- Job: joins four square tubes at one corner of a bench cabinet's frame, between the control base and the chamber above it.
- Tubes: 20 mm square outside, 14 mm square bore, ends cut square. Taking the centre of the corner as datum, all four start 10 mm from it: one up, one down, one along the cabinet's depth, one along its width.
- The corner fills the 20 mm cube between the tubes. Of its two free faces, the one opposite the width tube shows on the cabinet's side.
- In the depth tube a screw's tip stands 0.5 mm into the bore; its near side is 21 mm from the tube's end.
- Load: up to 100 N pulling a post off when the cabinet is lifted by its top.
- Up to 70 °C and dry. Assembled with a small hand press; no welding, no loose fasteners.
- 2,400 a year.

Four tubes have to hold on one small block with nothing but a press, so each gets a 20 mm peg, which ends 1 mm short of the screw's tip. The pegs are 13.6 mm square, an easy fit in the 14 mm bore. V-shaped crush ribs stand 0.7 mm tight at the root and take up the tube's tolerance; their tapered tips start the peg straight.

I mould it in PA6-GF30, which is stiff and bears 70 °C. Three pegs lie in the parting plane and are pocketed from both sides down to a 2 mm web. The fourth points along the mould's opening and is an X of 2.8 mm webs, with ribs on the ends of its arms. Its pockets run on into the cube and leave side walls a little over 2 mm thick. A 13 mm square recess, 1 mm deep, brings the visible face down to 3 mm where it would be 4 mm. So no slides are needed. But draft thickens the X's webs to about 3.5 mm where they meet that 3 mm face, and their crossing is some 5 mm thick, so a shallow X is likely to sink into the recess. Its floor is to be grained in the mould to hide this. Pull-out at 100 N is to be tested.

The part in CadQuery (millimetres):

```python
"""Middle connector, drawn as it is moulded.

The origin is the corner's centre; z points along the width tube, x along the depth tube, and the posts lie along y.
"""

import cadquery as cq

TUBE, WALL = 20, 3  # the wall takes one diameter of M3 thread
PEG, PEG_SIZE, PEG_WEB, CUBE_WALL = 20, TUBE - 2 * WALL - 0.4, 2.8, 2
RIB_R, RIB_SPAN, RIB_GRIP = 1, 11, 0.7  # crush ribs, 0.7 tight at the root and 0.5 on average
RIB_AT = (TUBE + RIB_GRIP) / 2 - WALL - RIB_R
RECESS, RECESS_H = 13, 1
DRAFT = 0.6
SIDES = (-1, 1)


def grid(w, h):
    return [(sx * w / 2, sy * h / 2) for sy in SIDES for sx in SIDES]


def crush_rib():
    """V-shaped rib along z from a connector's shoulder, with a lead-in"""
    return (
        cq.Workplane("XY", origin=(0, 0, -0.5))
        .polygon(4, 2 * RIB_R)
        .extrude(PEG - 4.5, taper=DRAFT)
        .faces(">Z")
        .wires()
        .toPending()
        .extrude(3, taper=8)
    )


def crush_ribs(plane, origin, points):
    rib = crush_rib().val()
    return (
        cq.Workplane(plane, origin=origin)
        .pushPoints(points)
        .eachpoint(lambda loc: rib.moved(loc), True)
    )


def side_peg():
    """Ribbed peg along x, pocketed from both sides down to a middle web"""
    root, tip = TUBE / 2 - 1, TUBE / 2 + PEG
    pocket = (
        cq.Workplane("XY", origin=(TUBE / 2 + PEG / 2 - 1, 0, 1))
        .placeSketch(cq.Sketch().rect(PEG - 3, PEG_SIZE - 5).vertices().fillet(1.5))
        .extrude(PEG_SIZE / 2, taper=-DRAFT)
    )
    ribs = crush_ribs(
        "YZ",
        (TUBE / 2, 0, 0),
        grid(RIB_SPAN, 2 * RIB_AT) + [(-RIB_AT, 0), (RIB_AT, 0)],
    )
    return (
        cq.Workplane("XY", origin=((root + tip) / 2, 0, 0))
        .rect(tip - root, PEG_SIZE)
        .extrude(PEG_SIZE / 2, taper=DRAFT)
        .cut(pocket)
        .faces(">X")
        .edges("not <Z")
        .chamfer(0.8)
        .mirror("XY", union=True)
        .union(ribs)
    )


turns = (0, 90, -90)

cube = (
    cq.Workplane("XY")
    .rect(TUBE, TUBE)
    .extrude(TUBE / 2, taper=DRAFT)
    .mirror("XY", union=True)
)
top_peg = (
    cq.Workplane("XY", origin=(0, 0, TUBE / 2))
    .rect(PEG_SIZE, PEG_SIZE)
    .extrude(PEG, taper=DRAFT)
    .faces(">Z")
    .edges()
    .chamfer(0.8)
)
top_ribs = crush_ribs(
    "XY",
    (0, 0, TUBE / 2),
    grid(RIB_SPAN, 2 * RIB_AT) + grid(2 * RIB_AT, RIB_SPAN),
)
pockets = (
    cq.Sketch()
    .rect(TUBE - 2 * CUBE_WALL, TUBE - 2 * CUBE_WALL)
    .rect(2 * TUBE, PEG_WEB, angle=45, mode="s")
    .rect(2 * TUBE, PEG_WEB, angle=135, mode="s")
    .reset()
    .vertices()
    .fillet(0.7)
)
pocket_cut = (
    cq.Workplane("XY", origin=(0, 0, TUBE / 2 + PEG))
    .placeSketch(pockets)
    .extrude(-(PEG + TUBE - RECESS_H - 3), taper=DRAFT)
)
recess = (
    cq.Workplane("XY", origin=(0, 0, -TUBE / 2))
    .placeSketch(cq.Sketch().rect(RECESS, RECESS).vertices().fillet(1))
    .extrude(RECESS_H, taper=5)
)

connector = cube.union(top_peg).union(top_ribs).cut(pocket_cut).cut(recess)
peg = side_peg()
for turn in turns:
    connector = connector.union(peg.rotate((0, 0, 0), (0, 0, 1), turn))

result = connector
```
